A position switch and its 6 mm lead sit beside the shaft bearings of a cart gripper, where refuse and branches strike. They need a guard that comes off with hand tools.

Datum is the top of the deck plate, midway between the two shafts; x points toward the cart, y along the beam. The bearing housings, 90 mm in diameter, stand 8 mm above the deck at y = ±90, with caps of the same diameter bolted above. The deck has M6 threads at (10, 0), (25, 165) and (5, −165). The beam's rear face is at x = 45. The deck, and its twin 110 mm lower, reach back to x = −70 and out to y = −220 round the switch, and are cut away where the holders hang. From y = −50 up, the gripper cylinder's rod end swings in behind to x = −83, from 27 mm below the surface down.

The switch, 100 mm long, stands upright at (−53, −203), its top 92 mm below the deck's surface. Its lead rises from there and runs 16 to 18 mm below the surface, at x = −48 in its holders and out at x = −58 past the housings. Two holders with M5 threads must hang from the guard at y = 0 and 168. 600 a year, in all weathers.

Blows come from above, from behind and from the open end, so one sheet covers the top and folds down on those two sides. It is 4 mm S355, laser-cut and bent on the brake, thick enough to take knocks from refuse.

The top reaches from x = −70 to 40, just short of the beam's face, and from y = −232 to 185. Two 104 mm round openings, which break out through the front edge, clear the housings and their caps by 7 mm, so these can be serviced with the guard on.

The rear lip drops 30 mm below the top sheet, past the lead at 16 to 18 mm. The end flap drops 185 mm, and so does the lip beside the switch, from y = −224 to −170. An 8 mm notch at their shared corner lets each bend run out freely. It leaves a 17 mm slot down the corner, which a thin twig can still pass.

A 74 mm flap and a lip of 30 mm throughout would leave the switch body, 92 to 192 mm below the deck's surface, open to blows from behind and from the end, and from behind the lead's rise bare below 30 mm. At 185 mm they cover all but the switch's last 7 mm, and still leave 10 mm above the target on the jaw that the switch senses. At y = −170 the lip's edge steps up to 80 mm, so that it clears by 9 mm a gear that turns under the lower deck. From there it slopes to 30 mm at y = −120, past the last of the lead's rise.

The long flap is easier to bend than a short one: at its lower edge it takes about 530 N before it stays bent (102 × 4² / 6 × 355 / 181). The lip stands 12 mm from the switch, so a flush-mounting switch, which steel beside it doesn't trip, is asked of whoever picks it.

Three 6.6 mm holes take the M6 bolts and two 5.5 mm holes carry the lead holders, so the lead is fixed to the guard that protects it.

CAD program (FreeCAD, mm):

```python
"""Switch cover. Guards the switch and its lead: a lip along the back, deeper beside the switch, and a flap at the end."""

import FreeCAD as App
import Part
from FreeCAD import Vector
from math import cos, radians, sin

SHAFT_Y = 90
HOUSING_OD = 90
COVER_T, COVER_LIP, COVER_FLAP, COVER_NOTCH = 4, 26, 181, 8
SKIRT_END, SKIRT_SLOPE = -170, 50  # up to here the lip is as deep as the flap, clear of the gear; then it slopes up past the lead's rise
COVER_BACK, COVER_FRONT, COVER_END, COVER_NEAR = -70, 40, -232, 185
COVER_SCREWS = [(10, 0), (25, 165), (5, -165)]
HOLDER_SCREWS = [(-48, 0), (-48, 168)]


def band(start, out, r, run, thickness):
    """A strip of even thickness that leaves start along out, bends down with inner radius r and runs on."""
    centre = start - Vector(0, 0, r)
    drop = Vector(0, 0, -run)

    def bend(radius):
        return [centre + out * (radius * sin(radians(a))) + Vector(0, 0, radius * cos(radians(a))) for a in (0, 45, 90)]

    inner, outer = bend(r), bend(r + thickness)
    return Part.Face(Part.Wire([
        Part.Arc(*inner).toShape(),
        Part.makePolygon([inner[2], inner[2] + drop, outer[2] + drop, outer[2]]).Edges[0],
        Part.LineSegment(inner[2] + drop, outer[2] + drop).toShape(),
        Part.LineSegment(outer[2] + drop, outer[2]).toShape(),
        Part.Arc(*reversed(outer)).toShape(),
        Part.LineSegment(outer[0], inner[0]).toShape(),
    ]))


COVER_HOLES = [(HOUSING_OD + 14, (0, SHAFT_Y), (0, -SHAFT_Y)), (6.6, *COVER_SCREWS), (5.5, *HOLDER_SCREWS)]


def cover_top():
    plate = Part.makeBox(COVER_FRONT - COVER_BACK, COVER_NEAR - COVER_END, COVER_T, Vector(COVER_BACK, COVER_END, 0))
    corner = Vector(COVER_FRONT, COVER_NEAR, COVER_T / 2)
    plate = plate.makeFillet(12, [e for e in plate.Edges if e.CenterOfMass.distanceToPoint(corner) < 0.01])
    cuts = [Part.makeBox(COVER_NOTCH, COVER_NOTCH, COVER_T + 2, Vector(COVER_BACK, COVER_END, -1))]
    for d, *points in COVER_HOLES:
        cuts += [Part.makeCylinder(d / 2, COVER_T + 2, Vector(x, y, -1)) for x, y in points]
    return plate.cut(cuts)


top = cover_top()

start = COVER_END + COVER_NOTCH
lip = band(Vector(COVER_BACK, start, 0), Vector(-1, 0, 0), COVER_T, COVER_LIP, COVER_T)
lip = lip.extrude(Vector(0, COVER_NEAR - start, 0))

# The lip's deeper part, drawn along y and downward
high, low = COVER_T + COVER_LIP, COVER_T + COVER_FLAP
edge = [(start, high), (SKIRT_END + SKIRT_SLOPE, high), (SKIRT_END, high + SKIRT_SLOPE), (SKIRT_END, low), (start, low), (start, high)]
skirt = Part.Face(Part.makePolygon([Vector(COVER_BACK - COVER_T, y, -depth) for y, depth in edge]))
skirt = skirt.extrude(Vector(-COVER_T, 0, 0))

flap = band(Vector(COVER_FRONT, COVER_END, 0), Vector(0, -1, 0), COVER_T, COVER_FLAP, COVER_T)
flap = flap.extrude(Vector(-(COVER_FRONT - COVER_BACK - COVER_NOTCH), 0, 0))

result = top.multiFuse([lip, skirt, flap]).removeSplitter()
Part.show(result)
```
